Lower shell of a pool cleaning robot; 20,000 a year. Datum: robot's centre on the pool floor, x across, y along travel, z up. Everything repeats at both ends and sides.

- Lid: meets you at z 70; outline 280 × 400 mm.
- Axles: 10 mm, along x at y 147, z 63. Wheel bushes start at x 141.
- Lid clips: 4 mm pins along y at x 150.5, z 66.5; clip ribs 48.8 mm apart. Each pulls up with 80 N.
- Filter frame: rests at z 68, over x ±128, y ±126.
- Steel bars: 14 × 18 × 210 mm along y at x 96, kept dry.
- Inlet flaps: 160 mm wide, 4 mm pins at y 106, z 42.
- Rollers: 24 mm across, 10 wide, at y 33, z 23.2.
- Brushes: 200 × 12 mm at y 60, mounted at z 21.
- Axle clamps: at x 105, seated at z 63; screws 10.5 mm either side of each axle.
- Roller keeper: 2.4 mm plate under the floor, screws at x 0, y 11; it also shuts the 8 mm hole at the gate.
- Drain flaps: rubber, 54 × 26 × 1 mm, under the holes at y 141; screws at x 20, y 152.
- Bar covers: 2.4 mm ABS, welded on at z 44.4; their inner edges keep the inlet flaps' pins in their beds.
- Screws: thread-forming, 3.5 × 13 mm.

Owners lift the flooded robot by either end: 160 N. It crosses fittings 10 mm high, in chlorinated water.

One ABS moulding with 2.6 mm walls carries all these neighbours, so all positions but the clip pins' come from one tool.

Each end has a hollow with a grip bar across it, a channel open below, about 13 mm wide and 19 mm high. Fingers get 25 mm behind it. Taken as a simple beam, 160 N × 138 mm / 4 on about 350 mm³ gives 16 MPa.

Two intake slots of 150 × 25 mm have skirts down to z 14, which clears the fittings; seven ramped skids on its outer side lead each skirt over anything a little higher when its end goes first. The trailing skirt has no ramp, and can catch on what stands over 14 mm high. A wall up to z 68 forms the dirt tray and carries the filter frame.

Webs of 1.2 mm behind the clip lugs tie the side wall to the tray and the bar's pocket, so that the clips' pull can't fold the wall in. A 3 mm lip locates the lid. Slides form the axle holes; the lugs are drilled in line afterwards.

The model, in CadQuery:

```python
"""Base."""

import math
import cadquery as cq

DRAFT = 0.6  # on ribs, bosses and bores
WALL = 2.6  # lid and base
PILOT = 2.5
BOSS_D = 7.4
WHEEL_R = 63
AXLE_Y = 147
AXLE_D = 10
CLAMP_X = 105
CLAMP_SPAN = 10.5
HALF_W, NOSE_Y, NOSE_R, CORNER_R = 140, 200, 550, 14
FLOOR_Z = 21
SEAM_Z = 70
POCKET_X, POCKET_Y, POCKET_R = 69, 161, 28  # the hollow behind each handle
APRON_X, APRON_Z = 66.5, 60
HANDLE_TOP, HANDLE_BOTTOM, HANDLE_W = 68, 49, 14
RAMP_Y, RAMP_Z = 168, 41
BLEND = 2  # on the edges between facets
LIP_H, LIP_PLAY = 3, 0.35
CLIP_PIN_X = 150.5
CLIP_PIN_Z = 66.5
CLIP_PIN_D = 4
LUG_Y = 24.1
WEB_T = 1.2  # a web behind each lug ties the base's wall to the tray and the ballast's pocket, so that a pull on the clip can't fold it in
TRAY_X, TRAY_Y, TRAY_Z = 128, 126, 68
SLOT_X, SLOT_Y, SLOT_W, SLOT_TOP, BELLY_Z, SKID_L = 75, 87.5, 25, 34, 14, 20
INLET_PIN_Y, INLET_PIN_Z, INLET_PIN_D, INLET_OPEN = 106, 42, 4, 70
INLET_X = SLOT_X + 4.8
INLET_T = 2.6
INLET_TAIL = 14
BALLAST_X = 96
BALLAST_W = 14
BALLAST_L = 210
DECK_Z = FLOOR_Z + WALL
BALLAST_TOP = INLET_PIN_Z + INLET_PIN_D / 2 + 0.4  # the rim of the ballast's pocket
BRUSH_Y = 60
BRUSH_SCREW_X = 60
ROLLER_Y, ROLLER_D, ROLLER_W, ROLLER_Z, KEEPER_SCREW_Y = 33, 24, 10, FLOOR_Z + 2.2, 11
SPRUE_HOLE = 8  # where the base was gated; the roller keeper shuts it
DRAIN_Y = 141
DRAIN_SCREW = (20, 152)
DRAIN_COLLAR_D = 6
DRAIN_COLLAR_H = 0.8


def tan(degrees):
    return math.tan(math.radians(degrees))


def four(x, y):
    return [(i * x, j * y) for j in (-1, 1) for i in (-1, 1)]


def both_ends(solid):
    return cq.Workplane().add(solid).add(solid.rotate((0, 0, 0), (0, 0, 1), 180))


def peg(x, y, tip, root, d):
    """A round boss or core pin along Z, d across at its tip and growing toward its root."""
    h = abs(root - tip)
    cone = cq.Solid.makeCone(d / 2, d / 2 + h * tan(DRAFT), h, cq.Vector(x, y, tip), cq.Vector(0, 0, root - tip))
    return cq.Workplane(obj=cone)


def rib(x0, x1, y0, y1, tip, root):
    """A rib or pad along Z, of this size at its tip and growing toward its root."""
    w, l, grow = abs(x1 - x0), abs(y1 - y0), 2 * abs(root - tip) * tan(DRAFT)
    return (
        cq.Workplane("XY", origin=((x0 + x1) / 2, (y0 + y1) / 2, tip))
        .rect(w, l)
        .workplane(offset=root - tip)
        .rect(w + grow, l + grow)
        .loft(ruled=True)
    )


def rod(start, way, length, d):
    return cq.Workplane(cq.Plane(origin=start, normal=way)).circle(d / 2).extrude(length)


def plan(inset):
    """The outline from above: straight sides, and ends that bow about fixed centres."""
    half_w, nose, r = HALF_W - inset, NOSE_Y - inset, NOSE_R - inset
    y = nose - r + math.sqrt(r * r - half_w**2)
    return (
        cq.Sketch()
        .segment((half_w, -y), (half_w, y))
        .arc((half_w, y), (0, nose), (-half_w, y))
        .segment((-half_w, y), (-half_w, -y))
        .arc((-half_w, -y), (0, -nose), (half_w, -y))
        .assemble()
        .vertices()
        .fillet(CORNER_R - inset)
    )


def pocket_plan(grow):
    outline = cq.Sketch().rect(2 * (POCKET_X + grow), 100 + 2 * grow).vertices().fillet(POCKET_R + grow)
    return outline.moved(cq.Location((0, POCKET_Y + 50, 0)))


def pocket(grow):
    """The hollow behind a handle; it widens away from the seam."""
    ring = lambda z: pocket_plan(grow + (SEAM_Z - z) * tan(1.5)).moved(cq.Location((0, 0, z)))
    return cq.Workplane("XY").placeSketch(ring(SEAM_Z + 5), ring(FLOOR_Z - 1)).loft(ruled=True)


def band(inset, z0, z1):
    """What lies inside the seam's outline, set in by inset."""
    level = cq.Workplane("XY", origin=(0, 0, z0))
    hollow = level.placeSketch(pocket_plan(inset)).extrude(z1 - z0)
    return level.placeSketch(plan(inset)).extrude(z1 - z0).cut(both_ends(hollow))


def apron():
    """Where the lid's wall hangs down behind a handle and locates it on the base."""
    z0, z1 = APRON_Z, SEAM_Z + 5
    half = lambda z: APRON_X + LIP_PLAY + (z - SEAM_Z) * 0.3
    return (
        cq.Workplane("XZ", origin=(0, 186, 0))
        .polyline([(-half(z0), z0), (half(z0), z0), (half(z1), z1), (-half(z1), z1)])
        .close()
        .extrude(34)
    )


def base_hull(inset):
    """The base's outer shape as a solid, set in by inset."""
    side = lambda z: plan(inset + (SEAM_Z - z) * tan(1.75)).moved(cq.Location((0, 0, z)))
    run, rise = NOSE_Y - RAMP_Y, RAMP_Z - FLOOR_Z
    shift = inset / math.hypot(run, rise)
    ramp = (
        cq.Workplane("YZ", origin=(-HALF_W - 10, 0, 0))
        .polyline([
            (RAMP_Y - 2 * run, FLOOR_Z - 2 * rise),
            (RAMP_Y + 2 * run, FLOOR_Z - 2 * rise),
            (RAMP_Y + 2 * run, FLOOR_Z + 2 * rise),
        ])
        .close()
        .extrude(2 * HALF_W + 20)
        .translate((0, -rise * shift, run * shift))
    )
    return (
        cq.Workplane("XY")
        .placeSketch(side(FLOOR_Z + inset), side(SEAM_Z + inset))
        .loft(ruled=True)
        .cut(both_ends(ramp))
        .cut(both_ends(pocket(inset)))
    )


def handle():
    """The bar across an end's hollow: a channel that is open below."""
    def section(z0, back0, front0, z1, back1, front1):
        points = [(NOSE_R - back0, z0), (NOSE_R - front0, z0), (NOSE_R - front1, z1), (NOSE_R - back1, z1)]
        return cq.Sketch().polygon([*points, points[0]])

    def ring(outline):
        return cq.Workplane("XZ", origin=(0, NOSE_Y - NOSE_R, 0)).placeSketch(outline).revolve(360, (0, 0, 0), (0, 1, 0))

    low, high = (SEAM_Z - HANDLE_BOTTOM) * tan(1.75) + 0.3, (SEAM_Z - HANDLE_TOP) * tan(1.75) + 0.3
    outer = section(HANDLE_BOTTOM, HANDLE_W - 0.4, low, HANDLE_TOP, HANDLE_W, high).vertices(">Y").fillet(BLEND)
    inner = section(HANDLE_BOTTOM - 1, HANDLE_W - 2.6, low + 2.2, HANDLE_TOP - WALL, HANDLE_W - 3.1, low + 2.6)
    span = cq.Workplane("XY", origin=(0, 200, 50)).box(2 * (POCKET_X + 1.8), 100, 100)
    return ring(outer).intersect(span).cut(ring(inner).intersect(pocket(-0.05)))


CLAMP_SCREWS = [(x, y + d) for x, y in four(CLAMP_X, AXLE_Y) for d in (-CLAMP_SPAN, CLAMP_SPAN)]
FLOOR_SCREWS = four(BRUSH_SCREW_X, BRUSH_Y) + four(*DRAIN_SCREW) + [(0, -KEEPER_SCREW_Y), (0, KEEPER_SCREW_Y)]


def roller_well(y, wall=0):
    """The hollow in the floor that a roller runs in, with the beds of its pins; with wall, the hump over it"""
    x, r, foot = ROLLER_W / 2 + 0.7 + wall, ROLLER_D / 2 + 1.2 + wall, DECK_Z - 1 if wall else FLOOR_Z - 1
    beds = rib(-x - 3.8, x + 3.8, y - 2.2 - wall, y + 2.2 + wall, ROLLER_Z + 2.2 + wall, foot)
    return rib(-x, x, y - r, y + r, ROLLER_Z + r, foot).union(beds)


def inlet_stop():
    """What the tail of an open inlet flap lies on"""
    face = lambda depth: (INLET_PIN_Y + depth / tan(INLET_OPEN) - INLET_T / math.sin(math.radians(INLET_OPEN)), INLET_PIN_Z - depth)
    top, foot = face(INLET_PIN_Z - SLOT_TOP + 1), face(INLET_TAIL)
    return (
        cq.Workplane("YZ", origin=(-90, 0, 0))
        .polyline([(top[0] - 1.4, top[1]), top, foot, (foot[0] + 0.1, DECK_Z - 1), (top[0] - 1.6, DECK_Z - 1)])
        .close()
        .extrude(180)
    )


def inlet_bed(x, y):
    r = INLET_PIN_D / 2 + 0.2
    return (
        cq.Workplane("YZ", origin=(x - 5, y, INLET_PIN_Z))
        .moveTo(-r, BALLAST_TOP + 1 - INLET_PIN_Z)
        .lineTo(-r, 0)
        .threePointArc((0, -r), (r, 0))
        .lineTo(r, BALLAST_TOP + 1 - INLET_PIN_Z)
        .close()
        .extrude(10)
    )


def base_features():
    """What stands on the base's floor, what hangs under it, and the holes"""
    inner, under, holes = cq.Workplane(), cq.Workplane(), cq.Workplane()
    sunk = DECK_Z - 1
    inner.add(
        rib(-TRAY_X, TRAY_X, -TRAY_Y, TRAY_Y, TRAY_Z, sunk)
        .cut(rib(-TRAY_X + 2.3, TRAY_X - 2.3, -TRAY_Y + 2.3, TRAY_Y - 2.3, sunk, TRAY_Z + 1))
    )
    for side, y in four(1, LUG_Y - 2):
        for x0, x1, top in ((BALLAST_X + BALLAST_W / 2 + 1.5, TRAY_X - 1, BALLAST_TOP - 1), (TRAY_X - 1, HALF_W - WALL + 0.1, TRAY_Z - 1)):
            inner.add(rib(side * x0, side * x1, y - WEB_T / 2, y + WEB_T / 2, top, sunk))
    for x in (-48, -16, 16, 48):
        inner.add(rib(x - 0.75, x + 0.75, -SLOT_Y + SLOT_W / 2 + 1, SLOT_Y - SLOT_W / 2 - 1, DECK_Z + 5, sunk))
    for way in (-1, 1):
        y0, y1 = way * SLOT_Y - SLOT_W / 2, way * SLOT_Y + SLOT_W / 2
        inner.add(rib(-SLOT_X - 2, SLOT_X + 2, y0 - 2, y1 + 2, SLOT_TOP, sunk))
        under.add(rib(-SLOT_X - 2.2, SLOT_X + 2.2, y0 - 2.2, y1 + 2.2, BELLY_Z, sunk))
        holes.add(rib(-SLOT_X, SLOT_X, y0, y1, SLOT_TOP + 1, BELLY_Z - 1))
        x0, x1, y = way * BALLAST_X - BALLAST_W / 2, way * BALLAST_X + BALLAST_W / 2, BALLAST_L / 2
        inner.add(
            rib(x0 - 2.4, x1 + 2.4, -y - 2.8, y + 2.8, BALLAST_TOP, sunk)
            .cut(rib(x0 - 0.3, x1 + 0.3, -y - 0.7, y + 0.7, sunk, BALLAST_TOP + 1))
        )
        inner.add(roller_well(way * ROLLER_Y, 2.2))
        holes.add(roller_well(way * ROLLER_Y))
        for x in (-12, 0, 12):
            holes.add(rod((x, way * DRAIN_Y, FLOOR_Z - 1), (0, 0, 1), WALL + 2, 8))
    skirt = SLOT_Y + SLOT_W / 2 + 2.2
    skid = (
        cq.Workplane("YZ", origin=(-SLOT_X - 5, 0, 0))
        .polyline([(skirt - 1, BELLY_Z), (skirt, BELLY_Z), (skirt + SKID_L, FLOOR_Z), (skirt + SKID_L, sunk), (skirt - 1, sunk)])
        .close()
        .extrude(2 * (SLOT_X + 5))
    )
    for k in range(-3, 4):  # they lift the skirts over a drain's cover
        under.add(both_ends(skid.intersect(rib(k * SLOT_X / 3 - 0.9, k * SLOT_X / 3 + 0.9, 0, TRAY_Y, BELLY_Z - 1, DECK_Z))))
    for x, y in CLAMP_SCREWS:
        inner.add(peg(x, y, WHEEL_R, sunk, BOSS_D - 0.4))
        holes.add(peg(x, y, WHEEL_R - 11.5, WHEEL_R + 1, PILOT))
        holes.add(peg(x, y, WHEEL_R - 13.5, FLOOR_Z - 1, 4.2))
    for x, y in four(CLAMP_X, AXLE_Y):
        inner.add(
            rib(x - 1, x + 1, y - CLAMP_SPAN + 2.5, y + CLAMP_SPAN - 2.5, WHEEL_R - 1, sunk)
            .cut(rod((x - 5, y, WHEEL_R), (1, 0, 0), 10, AXLE_D))
        )
    for x, y in FLOOR_SCREWS:
        inner.add(peg(x, y, FLOOR_Z + 15, sunk, BOSS_D - 0.4))
        holes.add(peg(x, y, FLOOR_Z + 13, FLOOR_Z - 1, PILOT))
    for x, y in four(*DRAIN_SCREW):
        under.add(peg(x, y, FLOOR_Z - DRAIN_COLLAR_H, sunk, DRAIN_COLLAR_D))
    for x, y in four(INLET_X + 2.2, INLET_PIN_Y):
        inner.add(rib(x - 1.3, x + 1.3, y - 5, y + 5, BALLAST_TOP, sunk).cut(inlet_bed(x, y)))
    for side in (-1, 1):
        stop = inlet_stop().intersect(rib(side * (INLET_X - INLET_T - 0.6), side * (INLET_X + 2), 0, TRAY_Y, SLOT_TOP, sunk))
        inner.add(both_ends(stop))
    return inner, under, holes


def clip_lug(y):
    """One of the two lugs that a side clip hinges on"""
    outline = (
        cq.Sketch()
        .polygon([
            (HALF_W - 2, CLIP_PIN_Z - 9),
            (CLIP_PIN_X + 4, CLIP_PIN_Z - 4.5),
            (CLIP_PIN_X + 4.4, CLIP_PIN_Z),
            (CLIP_PIN_X + 4, CLIP_PIN_Z + 4.5),
            (HALF_W + 1, SEAM_Z),
            (HALF_W - 2, SEAM_Z),
            (HALF_W - 2, CLIP_PIN_Z - 9),
        ])
        .vertices(">>X[-2]")
        .fillet(4)
    )
    return (
        cq.Workplane("XZ", origin=(0, y + 3, 0))
        .placeSketch(outline)
        .extrude(6)
        .intersect(rib(HALF_W - 5, HALF_W + 30, y - 1.85, y + 1.85, CLIP_PIN_Z - 10, SEAM_Z + 5))
    )


def make_base():
    inner, under, holes = base_features()
    lip = band(WALL / 2 - 0.1 + LIP_PLAY, SEAM_Z, SEAM_Z + LIP_H).cut(band(WALL, SEAM_Z - 1, SEAM_Z + LIP_H + 1))
    lugs = both_ends(clip_lug(LUG_Y - 2)).add(both_ends(clip_lug(2 - LUG_Y)))
    axle_bosses, axle_holes = cq.Workplane(), cq.Workplane()
    for x, y in four(1, AXLE_Y):
        axle_bosses.add(rod((x * (HALF_W - 2), y, WHEEL_R), (x, 0, 0), 2.6, AXLE_D + 3.4))
        axle_holes.add(rod((x * (HALF_W - 5), y, WHEEL_R), (x, 0, 0), 10, AXLE_D + 0.3))
    return (
        base_hull(0)
        .edges()
        .filter(lambda e: e.BoundingBox().zmax < RAMP_Z)
        .fillet(BLEND)
        .cut(base_hull(WALL))
        .union(lip)
        .cut(both_ends(apron()))
        .union(both_ends(handle()))
        .union(inner.add(under))
        .union(lugs)
        .union(axle_bosses)
        .cut(holes)
        .cut(axle_holes)
        .cut(both_ends(rod((CLIP_PIN_X, -40, CLIP_PIN_Z), (0, 1, 0), 80, CLIP_PIN_D + 0.2)))
        .cut(rod((0, 0, FLOOR_Z - 1), (0, 0, 1), WALL + 2, SPRUE_HOLE))
    )


result = make_base()
```
